- Forms a shallow air duct on the inside of a stove's side wall. Air is warmed in it and blown into the flames high up.
- Datum: the wall's inner face; x from mid-length (rear positive), h above the stove's tray.
- The wall is 1 mm titanium sheet, x ±209, h 42 to 224. Nine inlet slots at h 72.5 span x ±154.
- A hinge leaf covers the wall up to h 55.
- A nut 6.4 mm across corners sits at x 193, h 172.
- Above h 205 stay within 2 mm of the wall: the lid's lip hangs there.
- This air cannot be shut off, so the outlets may total no more than 5% of the stove's 3,650 mm² of adjustable inlets.
- Flames touch it. It is fixed for good.
- 2,000 stoves a year, one in each.

Direct flame and a permanent joint to titanium point to the same metal: 1 mm titanium grade 2, laser cut, bent on a brake and spot welded.

The skin is a pan with a flat floor of 328 x 123 mm, held 10 mm off the wall by 45° sides. It covers all nine inlets. Three sides end in flat feet for the welds: 10 mm at the top, 12 mm at the rear, and at the front a 6 mm foot with five tabs. The rear foot ends at x 187, clear of the nut. The top foot lies flat on the wall, so the lid's lip passes it.

There is no room for a foot at the bottom, above the hinge leaf. That side simply slopes down until its edge meets the wall.

Sixteen holes of 3.5 mm, 20 mm apart at h 180.5, let the air out after it has risen past the hot face. They total 16 x 9.6 = 154 mm², or 4.2% of the adjustable inlets.

The part in CadQuery (millimetres):

```python
"""Duct skin. A shallow pan with sloping sides. Its lower side ends on the wall, above the hinge.

Built about the middle of its floor, which lies at x 0, h 128. Here x points to the stove's front, y up,
and z from the fire side toward the wall, whose inner face is at z 11.
"""

from math import cos, radians, sin
import cadquery as cq

T, R = 1, 1
RELIEF = 1
WELD_FOOT = 10
SKIN, SKIN_H, SKIN_RISE = (328, 123), 128, 10
SKIN_TAB, SKIN_TAB_GRID = 10, (33.5, 1, 5, 1)
JET_D, JET_H, JET_GRID = 3.5, 180.5, (20, 1, 16, 1)  # the air leaves the skin high and warm, through a twenty-fifth of all inlets


def flange(body, start, width, angle, leg, spread=(0, 0)):
    """Adds a bend and a leg, wider than the bend by spread at root and end. Returns the body and the edge where it ends."""
    centre = T + R if angle > 0 else -R
    bend = (
        cq.Workplane("XZ")
        .moveTo(0, T / 2)
        .rect(width, T)
        .revolve(abs(angle), (0, centre), (1 if angle > 0 else -1, centre))
    )
    root = (
        start
        * cq.Location((0, 0, centre))
        * cq.Location((0, 0, 0), (1, 0, 0), angle)
        * cq.Location((0, 0, -centre))
    )
    near, far = (width / 2 + s for s in spread)
    flat = (
        cq.Workplane("XY")
        .polyline([(-near, 0), (near, 0), (far, leg), (-far, leg)])
        .close()
        .extrude(T)
    )
    body = body.union(bend.val().moved(start)).union(flat.val().moved(root))
    return body, root * cq.Location((0, leg, 0))


def slant(rise, angle):
    """The straight part of a step."""
    return (rise - (2 * R + T) * (1 - cos(radians(angle)))) / sin(radians(angle))


side_length = slant(SKIN_RISE, 45)
root, flare = RELIEF + 0.4, side_length * cos(radians(45))
length, height = SKIN

# floor with a relief at each corner
reliefs = cq.Workplane("XY").rect(length, height, forConstruction=True).vertices().circle(RELIEF).extrude(T)
skin = cq.Workplane("XY").rect(length, height).extrude(T).cut(reliefs)

# each side's edge, with x along it and y outward, and the bend's width
right = cq.Location((length / 2, 0, 0), (0, 0, 1), -90), height - 2 * RELIEF
top = cq.Location((0, height / 2, 0)), length - 2 * RELIEF
left = cq.Location((-length / 2, 0, 0), (0, 0, 1), 90), height - 2 * RELIEF
bottom = cq.Location((0, -height / 2, 0), (0, 0, 1), 180), length - 2 * RELIEF

feet = []
for (side, width), foot in ((right, 6), (left, 12), (top, WELD_FOOT)):
    skin, slope = flange(skin, side, width, 45, side_length, spread=(root, root + flare))
    skin, end = flange(skin, slope, width + 2 * (root + flare), -45, foot)
    feet.append(end)
skin, _ = flange(skin, *bottom, 45, side_length + 0.7, spread=(root, root + flare))

# weld tabs
tabs = (
    cq.Workplane(cq.Plane(feet[0]))
    .rarray(*SKIN_TAB_GRID)
    .rect(SKIN_TAB, SKIN_TAB)
    .extrude(T)
    .edges("|Z")
    .fillet(3)
)
skin = skin.union(tabs)

jets = (
    cq.Workplane("XY", origin=(0, JET_H - SKIN_H, 0))
    .rarray(*JET_GRID)
    .circle(JET_D / 2)
    .extrude(T)
)
result = skin.cut(jets)
```
